While a circuit breaker's springs are charged, a dog on a chain sprocket pushes the charging shaft round by this pawl. At the end a fixed stop must press the pawl off the dog.

- Datum: the shaft's axis for radii, and the drive wheel's back face for depth.
- The wheel is 80 mm across. The pawl slides radially in its slot, 12.1 mm wide and 14.1 mm deep, which is open at the back and the rim.
- The dog's flat reaches in to radius 42, at depths 0 to 6.5.
- The sprocket's face runs 1 mm behind the wheel's back, and keeps the pawl in its slot. On that face the dog has a round collar, 10 mm across and 0.6 mm thick, which also reaches in to radius 42.
- The stop's nose is at radius 41, at depths 8 to 14.
- A spring, 6 mm across, stands at radius 15 and is 15 mm long with the pawl out. A 3 mm pin, parallel to the shaft, limits the travel. It stands in the slot at radius 34, 1.5 mm off the slot's middle toward the side that the dog pushes.
- Charging takes 55 N m, 10,000 times.
- Quantity: 1,000 a year.

Dog and stop work on the same pawl side by side, so it is 14 mm wide: the dog takes up 6.5 mm of that and the stop 6 mm.

With the pawl out, its tip stands at radius 45.6 and overlaps the dog by 3.6 mm. The side that the dog pushes is square, so the push doesn't drive the pawl inward. The force is 55/0.0438 = 1,260 N. The front is a ramp that starts at radius 39.4, below the stop's nose. The nose rides up it and presses the tip to 41, 1 mm clear of the dog.

The pawl can drift back to the sprocket's face. The square side of a plain tip would then meet up to 0.6 mm of the dog's round collar instead of the flat, and the collar would chew the edge and could press the pawl in. So the back of the tip is milled down by 1 mm from radius 41 outward, and stays at least 0.4 mm clear of the collar. With the pawl forward in its slot, the flat bears on 5.5 mm, at 1,260/(3.6 x 5.5) = 64 N/mm².

I mill the pawl from tempered 42CrMo4 and nitride it, as both faces rub under load.

A closed slot, 3.2 mm wide, runs over the pin and gives 6 mm of travel. It lies 1.5 mm toward the square side, which leaves 1.8 mm of metal under the ramp instead of 1.1. A pocket 4 mm deep holds the spring.

The model, in build123d:

```python
"""Pawl. Square behind, where the dog pushes; a ramp in front. The pin that stops it passes through its closed slot.
A step in the back of its tip clears the dog's collar.
x runs along the shaft, with the wheel's back at x = 120.5; y is the radius, with the pawl out."""

from math import acos, atan2, cos, degrees, dist, radians, sin
from build123d import *

WHEEL_BACK = 120.5
DRIVE_WHEEL_R = 40
PAWL_W = 12
PAWL_T = 14
PAWL_FOOT = 26
PAWL_LIFT = 6
PAWL_PIN = (34, -1.5)
PAWL_PIN_D = 3
PAWL_POCKET = 4
PAWL_STEP_R = 41  # the step runs from here outward
PAWL_STEP = 1  # the dog's collar is 0.6 thick
CUT = Mode.SUBTRACT
WAYS = {"x": (1, 0, 0), "y": (0, 1, 0), "z": (0, 0, 1), "-x": (-1, 0, 0), "-y": (0, -1, 0), "-z": (0, 0, -1)}
ORIGIN = (0, 0)


def polar(centre, radius, angle):
    return centre[0] + radius * cos(radians(angle)), centre[1] + radius * sin(radians(angle))


def heading(start, end):
    return degrees(atan2(end[1] - start[1], end[0] - start[0]))


def across(axis, at=0):
    """The sketch plane across an axis. Its coordinates are (y, z), (x, z) or (x, y)."""
    return {"x": Plane.YZ.offset(at), "y": Plane.XZ.offset(-at), "z": Plane.XY.offset(at)}[axis]


def outline(corners):
    """A polygon. A third number rounds its corner."""
    with BuildSketch() as sketch:
        ordered = corners if sum(a[0] * b[1] - a[1] * b[0] for a, b in zip(corners, [*corners[1:], corners[0]])) > 0 else corners[::-1]
        Polygon(*[corner[:2] for corner in ordered], align=None)
        for u, v, *radius in corners:
            if radius and radius[0]:
                fillet(sketch.vertices().sort_by_distance((u, v, 0))[0], radius[0])
    return sketch.sketch


def outline_round(*circles):
    """The outline round circles (centre, radius), given anticlockwise."""
    normals = [heading(a, b) - degrees(acos((r - s) / dist(a, b))) for (a, r), (b, s) in zip(circles, [*circles[1:], circles[0]])]
    with BuildSketch() as sketch:
        with BuildLine():
            for k, (centre, radius) in enumerate(circles):
                arrive, leave = normals[k - 1], normals[k]
                ThreePointArc(*[polar(centre, radius, a) for a in (arrive, arrive + (leave - arrive) % 360 / 2, leave)])
                Line(polar(centre, radius, leave), polar(*circles[(k + 1) % len(circles)], leave))
        make_face()
    return sketch.sketch


def obround(start, end, width):
    return outline_round((start, width / 2), (end, width / 2))


def pad(axis, section, start, end, mode=Mode.ADD):
    """Extrudes a sketch, or the polygon of a list of corners, along an axis."""
    sketch = outline(section) if isinstance(section, list) else section
    extrude(across(axis, min(start, end)) * sketch, abs(end - start), dir=WAYS[axis], mode=mode)


def boss(axis, diameter, start, end, centres=(ORIGIN,), mode=Mode.ADD):
    with BuildSketch() as circles:
        with Locations(*centres):
            Circle(diameter / 2)
    pad(axis, circles.sketch, start, end, mode)


def drill(axis, diameter, start, end, centres=(ORIGIN,)):
    boss(axis, diameter, start, end, centres, CUT)


half, face, tip = PAWL_W / 2, WHEEL_BACK - PAWL_T, DRIVE_WHEEL_R + PAWL_LIFT
with BuildPart() as pawl:
    pad("x", [(PAWL_FOOT, -half), (tip - 0.4, -half), (tip - 0.4, 2 - half), (DRIVE_WHEEL_R - 0.6, half), (PAWL_FOOT, half)], face, WHEEL_BACK)
    drill("y", 6.5, PAWL_FOOT, PAWL_FOOT + PAWL_POCKET, [(face + PAWL_T / 2, 0)])
    pad("x", obround(*[(PAWL_PIN[0] + lift, PAWL_PIN[1]) for lift in (0.1, PAWL_LIFT)], PAWL_PIN_D + 0.2), face, WHEEL_BACK, CUT)
    pad("x", [(PAWL_STEP_R, -PAWL_W), (tip, -PAWL_W), (tip, PAWL_W), (PAWL_STEP_R, PAWL_W)], WHEEL_BACK - PAWL_STEP, WHEEL_BACK, CUT)  # clears the dog's collar

result = pawl.part
```
